This leg gives a toy dinosaur its step. An eccentric on the motor shaft carries it round a 5 mm radius while a fixed post above steers it. All positions are from the eccentric's centre, with the leg upright.

- Eccentric: 20 mm across.
- Post: directly above, its distance changing from 31 to 41 mm while the leg rocks 8 degrees each way. It is a cross of sheet with corners on a circle of 8.4; the widest face is 8.
- Link to the rear leg: pivots on a 2.3 x 7 tapping screw, 20 mm behind.
- Foot: 2.5 thick, slot 7.25 x 2.75, its middle on the foot's top face 10 ahead and 48 below, toes 4 degrees down. A screw of the same size comes up through the slot.

The leg has 3.2 mm of room in thickness. If a child holds the foot in mid-stroke, the eccentric pushes with 7.8 N. Joints run dry and want 0.5 mm of play. 40,000 a year.

Four joints in one plane suit a flat profile: 2.5 mm plywood, laser-cut and painted, which leaves 0.7 mm of end play.

The eccentric runs in a 20.5 mm hole. Above it a fork with an 8.9 mm slot slides on the post. The slot's bottom is at 24 mm, so the post clears it by 2.8 mm at its nearest, and the tips at 44.5 mm still hold the post at its furthest.

The prongs are the critical place. With the foot held, the post takes 7.8 x 48/89 = 4.2 N, 13.8 mm from the root. On a prong 3.8 mm wide that is about 10 MPa, against some 20 that I allow for thin plywood.

A lug 15 mm wide carries the 1.8 mm pilot hole for the link screw. The ankle ends in a 7 mm tab, which stops 0.2 mm short of the foot's underside so that the screw draws the foot tight. The screw bites the walls of a 1.8 mm slit. The rest of the outline is the animal's leg.

CAD program (build123d, mm):

```python
"""Front leg, drawn flat from the eccentric's centre: x toward the tail, y up the leg, z through the sheet."""

from math import cos, hypot, radians, sin
from build123d import *

T = 2.5  # plywood, 2.3 to 2.7 as bought
RUN = 0.5  # play of a bearing of wood on wood
LEAD_IN = 0.4  # chamfer on the tab's corners
TAB_DEPTH = T - 0.2  # screwed tabs end short, so that the head draws the joint tight
SCREW_L = 7
PILOT = 1.8
SCREW_SLIT = SCREW_L + 0.5  # depth of a slit under the screw's head
LUG = 20  # eccentric to the front link screw
POST_JOURNAL = 8
JOURNAL_BORE = round(hypot(POST_JOURNAL, T) + RUN, 1)  # the legs run on the corners of the cross
ECCENTRIC_D = 20
FORK_W, FORK_ROOT, FORK_TIP, FORK_SLOT_END, FORK_TIP_R = 16.5, 22.5, 44.5, 24, 1
LUG_W = 15
FRONT_ANKLE, FRONT_ANKLE_SLANT, FRONT_ANKLE_W = (-10, -48), 4, 12
FRONT_SHIN = [(-12, 16.5), (-14, 7), (-13.5, -1), (-11.5, -11), (-10, -22), (-10.5, -31), (-12.5, -40)]
FRONT_CALF = [(-3.5, -43), (-1.5, -35.5), (2.5, -26), (9, -16), (13.5, -LUG_W / 2)]
FRONT_SHOULDER = [(15, LUG_W / 2), (12, 16.5)]
ANKLE_TAB_L = 7


def polar(length, angle, start=(0, 0)):
    return start[0] + length * cos(radians(angle)), start[1] + length * sin(radians(angle))


def draw(runs):
    """A closed outline: a spline through each run of three points or more, straight lines elsewhere."""
    for run, following in zip(runs, runs[1:] + runs[:1]):
        if len(run) > 2:
            Spline(*run)
        elif len(run) == 2:
            Line(*run)
        if run[-1] != following[0]:
            Line(run[-1], following[0])


def add_tab(length, width):
    """A rectangle with a lead-in at each corner."""
    x, y = length / 2, width / 2
    half = [(x, y - LEAD_IN), (x - LEAD_IN, y), (LEAD_IN - x, y), (-x, y - LEAD_IN)]
    Polygon(*half, *[(-u, -v) for u, v in half], align=None)


def add_ankle_tab(ankle, slant):
    """The tab that goes through the foot, slit for the screw."""
    with Locations(Location(ankle, slant)):
        add_tab(ANKLE_TAB_L, 2 * TAB_DEPTH)
        with Locations((0, -T)):
            Rectangle(PILOT, 2 * SCREW_SLIT, mode=Mode.SUBTRACT)


toe, heel = (polar(way * FRONT_ANKLE_W / 2, FRONT_ANKLE_SLANT, FRONT_ANKLE) for way in (-1, 1))
with BuildPart() as leg:
    with BuildSketch() as shape:
        with BuildLine():
            draw([[(-FORK_W / 2, FORK_ROOT), *FRONT_SHIN, toe], [heel, *FRONT_CALF],
                  [*FRONT_SHOULDER, (FORK_W / 2, FORK_ROOT)], [(FORK_W / 2, FORK_TIP), (-FORK_W / 2, FORK_TIP)]])
        make_face()
        with Locations((LUG / 2, 0)):
            SlotCenterToCenter(LUG, LUG_W)
        with Locations((0, FORK_TIP)):
            SlotOverall(2 * (FORK_TIP - FORK_SLOT_END), JOURNAL_BORE, rotation=90, mode=Mode.SUBTRACT)
        fillet(shape.vertices().group_by(Axis.Y)[-1], FORK_TIP_R)
        add_ankle_tab(FRONT_ANKLE, FRONT_ANKLE_SLANT)
        Circle((ECCENTRIC_D + RUN) / 2, mode=Mode.SUBTRACT)
        with Locations((LUG, 0)):
            Circle(PILOT / 2, mode=Mode.SUBTRACT)
    extrude(amount=T)

result = leg.part
```
